- Holds a small servo above the bearing of a camera turret; the servo turns the turret and carries none of its weight.
- Datum: the pan axis is x = y = 0, and the tops of two posts are z = 0; mm.
- Posts: 5.5 across, at (8.5, −15) and (8.5, 15), with pilots for 2.2 tapping screws.
- Servo: output down, on the pan axis. The case is 8 wide (x) and runs from y −4.2 to 12.2. Its ears are 22 long overall, and their lower faces must lie at z 2.
- Stall torque: 0.07 N m, either way.
- Inside the aircraft's nose, dry, up to 35 °C plus the servo's own warmth.
- 100 a year.

The ears must stand 2 mm above the posts, so a flat plate 2 mm thick does the whole job. At stall the posts, 30 mm apart, each take 70 / 30 = 2.3 N, which is little for a small screw.

The plate is a frame of 14 × 24 mm round an opening of 8.2 × 16.6 mm. The case drops in from above with 0.1 mm on each side and is glued there. The ears rest on the frame's ends. A strip 6.5 mm wide with round ends runs along one side and reaches both posts, where 2.5 mm holes clear the screws.

I print it solid in PETG, lying flat. The layers then lie in the plane in which the torque pulls, and PETG stands a warm servo better than PLA. There is nothing to support and nothing to finish.

CAD program (build123d, mm):

```python
"""Pan mount. Holds the pan servo over the bearing; the pan axis is z."""

from types import SimpleNamespace
from build123d import *

PLAY = 0.2  # a printed bore is this much wider than what is glued in it
TAP_CLEAR = 2.5
NANO = SimpleNamespace(long=16.4, wide=8, high=14, axis=4.2, ears=22)
PAN_POSTS, PAN_POST_D = ((8.5, -15), (8.5, 15)), 5.5  # from the pan axis
PLATE_T = 2
CUT = Mode.SUBTRACT

with BuildPart() as mount:
    with BuildSketch():
        (x, front), (_, back) = PAN_POSTS
        with Locations((x, 0)):
            SlotCenterToCenter(back - front, PAN_POST_D + 1, rotation=90)
        with Locations((0, NANO.long / 2 - NANO.axis)):
            RectangleRounded(NANO.wide + 6, NANO.ears + 2, 2)
            Rectangle(NANO.wide + PLAY, NANO.long + PLAY, mode=CUT)
        with Locations(*PAN_POSTS):
            Circle(TAP_CLEAR / 2, mode=CUT)
    extrude(amount=PLATE_T)

result = mount.part
```
